All the user's controls on a furnace sit on one panel across the foot of its case, 300 a year. Positions are from the panel's middle, seen from the front. The case's front behind it is flat and 350 mm wide, with an opening 306 mm wide for the devices, and there are 143 mm of height below the door's frame. Screws of 4.2 mm go into the case at ±163, 51 above and 57 below. The panel takes a 96 × 96 controller at (−69, 3), whose standard cut-out is 92 to 92.8 mm square; two M16 lamps at (19, −6.5) and (63, −6.5); an M12 toggle switch at (107, −6.5); and an M4 earth stud at (105, −45). A printed plate, 276 × 134 × 1 mm, lies on its face, held by 2.9 mm tapping screws at ±127, ±62. Fingers press on it daily.

A flat sheet this long would give under the keys, so I fold a 15 mm rim all round. The rim points forward, which leaves the back flat to lie on the case.

It's 1.2 mm DC01, laser-cut, bent, welded at the corners and powder-coated. Outside it measures 350 × 140 mm, as wide as the case and 3 mm short of the height available. Between the bends 135.2 mm stay flat, enough for the 134 mm plate.

The controller's cut-out is 92.4 mm square. That is the middle of the standard's range, so it stays in size after coating. Lamps and switch get holes of 16.5 and 12.5 mm, half a millimetre over their threads. Screws into the case pass through 4.8 mm holes. The printed plate's screws cut their thread in 2.3 mm pilots, and the stud is pressed into a 4 mm hole, where the plate hides its head.

The model, in CadQuery:

```python
"""Control panel."""

import math

import cadquery as cq

WIDTH = 350
SHEET = 1.2
PLAY = 0.2
ROOM = 0.5
PANEL_H, PANEL_RIM, PANEL_SCREW_X, PANEL_SCREW_Z = 140, 15, 163, (-57, 51)
LEGEND_SCREW_GRID = (254, 124)
CUT_OUT = 92.4
CONTROLLER_XY = (-69, 3)
LAMP_XY = [(19, -6.5), (63, -6.5)]
SWITCH_XY = (107, -6.5)
LAMP_THREAD = 16
SWITCH_THREAD = 12
STUD = 4
PANEL_STUD = (105, -45)
BOTH = (-1, 1)
PANEL_SCREWS = [(s * PANEL_SCREW_X, z) for s in BOTH for z in PANEL_SCREW_Z]
CLEAR = {2.9: 3.4, 3: 3.4, 3.5: 4, 4: 4.5, 4.2: 4.8, 5: 5.5, 8: 8.4}
PILOT = {2.9: 2.3, 3.5: 2.7, 4.2: 3.2}


def web(width, length, t=SHEET):
    """The flat between the bends of a pan of this outside size."""
    return cq.Workplane("XY").box(width - 4 * t, length - 4 * t, t, centered=(True, True, False))


def flange(reach, length, height, t=SHEET, ear=0):
    """A square bend and its leg on the +x side, its outside at reach.
    Ears lengthen the leg to shut the corners."""
    x, z, k = reach - 2 * t, 2 * t, math.sqrt(0.5)
    bend = (
        cq.Workplane("XZ")
        .moveTo(x, 0)
        .threePointArc((x + 2 * t * k, z - 2 * t * k), (reach, z))
        .lineTo(reach - t, z)
        .threePointArc((x + t * k, z - t * k), (x, t))
        .close()
        .extrude(length / 2, both=True)
    )
    leg = cq.Workplane("XY", origin=(reach - t / 2, 0, z)).box(
        t, length + 2 * ear, height - 2 * t, centered=(True, True, False)
    )
    return bend.union(leg)


def pan(width, length, height, t=SHEET):  # the corner seams are welded and dressed, and drawn without the weld
    body = web(width, length, t)
    side_flange = flange(width / 2, length - 4 * t, height, t, ear=t - PLAY)
    end_flange = flange(length / 2, width - 4 * t, height, t, ear=2 * t)
    for bent, sides in ((side_flange, (0, 180)), (end_flange, (90, 270))):
        for side in sides:
            body = body.union(bent.rotate((0, 0, 0), (0, 0, 1), side))
    return body


panel = pan(WIDTH, PANEL_H, PANEL_RIM)

# control openings
panel = (
    panel.pushPoints([CONTROLLER_XY]).rect(CUT_OUT, CUT_OUT).cutThruAll()
    .pushPoints(LAMP_XY).circle((LAMP_THREAD + ROOM) / 2).cutThruAll()
    .pushPoints([SWITCH_XY]).circle((SWITCH_THREAD + ROOM) / 2).cutThruAll()
)

# screw and stud holes
panel = (
    panel.pushPoints(PANEL_SCREWS).circle(CLEAR[4.2] / 2).cutThruAll()
    .rarray(*LEGEND_SCREW_GRID, 2, 2).circle(PILOT[2.9] / 2).cutThruAll()
    .pushPoints([PANEL_STUD]).circle(STUD / 2).cutThruAll()
)

result = panel
```
